A motor's ground output shaft must reach the customer without scratches or rust, with its key in place, after a trip by parcel. The shaft is 35 mm across and free for 73 mm from its tip back to a 40 mm shoulder, with a 1 mm chamfer at the tip; the key is 10 mm wide, stands 3 mm above the surface and runs from 7 to 63 mm behind the tip. The cover goes on and comes off by hand, and 12,000 are needed a year.

I mould a closed sleeve in TPE, soft enough to stretch on and tough enough for knocks. It is 77 mm long and reaches from the shoulder to 4 mm beyond the tip: a 1.5 mm floor and 2.5 mm of air, so a light blow on the end meets rubber first.

At the tip the bore is 34.1 mm and stretches 2.6 % over the shaft. From there it opens with half a degree of draft, so the sleeve starts on freely and tightens as it slides home. The wall is about 1.8 mm.

A raised channel makes room for the key, with 1.5 mm of wall over it. It narrows from 10.4 mm at the mouth to 9.2 mm, so it holds the key's flanks as well.

The sleeve alone doesn't keep rust away. Its mouth is 35.4 mm wide, which leaves a gap of 0.2 mm round the shaft, and the key's channel is open there too, so damp air gets in. So I have the bare steel, from the tip's face to the shoulder, and the key brushed with a thin coat of rust-preventive wax, left to dry before the sleeve goes on; oil could swell the TPE. The customer wipes the wax off with a cloth and white spirit before a coupling goes on, and keeps the spirit away from the seal behind the shoulder.

The model, in CadQuery:

```python
"""Shaft sleeve. Closed at z = 0; it stretches over the shaft's tip and the key's flanks.

Its mouth doesn't seal: the shaft and key are waxed, and the wax is dry, before it goes on.
"""

from math import radians, tan
import cadquery as cq

SHAFT_D, SHAFT_OUT, SHAFT_USABLE = 35, 79, 73
KEY_W = 10
KEY_H = 8
KEYWAY_DEPTH = 5
CAP_GRIP, CAP_FIT = 3, 0.9  # the soft band that stretches 2.6 % over the shaft's tip
SLEEVE_D, SLEEVE_L, SLEEVE_WALL, SLEEVE_DRAFT, BULGE_FROM = 39, 77, 1.5, 0.5, 6


def slope(angle):
    return tan(radians(angle))


def outline(corners):
    """A sketch of straight sides; a corner's third number rounds it."""
    points = [corner[:2] for corner in corners]
    sketch = cq.Sketch().polygon(points + points[:1])
    for corner in corners:
        if len(corner) > 2:
            nearest = cq.selectors.NearestToPointSelector((corner[0], corner[1], 0))
            sketch = sketch.reset().vertices(nearest).fillet(corner[2])
    return sketch.reset()


def revolved(corners):
    """A solid of (radius, height) corners, revolved about Z."""
    return cq.Workplane("XZ").placeSketch(outline(corners)).revolve(360, (0, 0, 0), (0, 1, 0))


def key_block(reach, width, radius, depth):
    """A drafted block from the axis out to -x, going down from the mouth."""
    mouth_plane = cq.Plane(origin=(-reach / 2, 0, SLEEVE_L), xDir=(1, 0, 0), normal=(0, 0, -1))
    profile = cq.Sketch().rect(reach, width).vertices().fillet(radius).reset()
    return cq.Workplane(mouth_plane).placeSketch(profile).extrude(depth, taper=SLEEVE_DRAFT)


SLEEVE_AT = SHAFT_USABLE - SHAFT_OUT - SLEEVE_L

lean = SLEEVE_L * slope(SLEEVE_DRAFT)
mouth, grip, tip = SLEEVE_D / 2, (SHAFT_D - CAP_FIT) / 2, -SHAFT_OUT - SLEEVE_AT
crest, channel = SHAFT_D / 2 + KEY_H - KEYWAY_DEPTH + 0.2 + lean, KEY_W - CAP_FIT + 2 * lean

sleeve = revolved([(0, 0), (mouth - lean, 0, 2), (mouth, SLEEVE_L), (0, SLEEVE_L)])
bulge = (
    key_block(crest + SLEEVE_WALL, channel + 2 * SLEEVE_WALL, 3, SLEEVE_L - BULGE_FROM)
    .faces("<Z")
    .edges()
    .fillet(2)
)
bore = revolved([(0, SLEEVE_WALL), (grip - 0.8, SLEEVE_WALL, 0.6), (grip - 0.7, tip), (grip, tip), (grip, tip + CAP_GRIP - 0.2),
                 (grip + lean, SLEEVE_L - 1), (grip + lean + 0.4, SLEEVE_L), (0, SLEEVE_L)])
key_channel = key_block(crest, channel, 1, SLEEVE_L - BULGE_FROM - SLEEVE_WALL - 1)

result = sleeve.union(bulge).cut(bore).cut(key_channel)
```
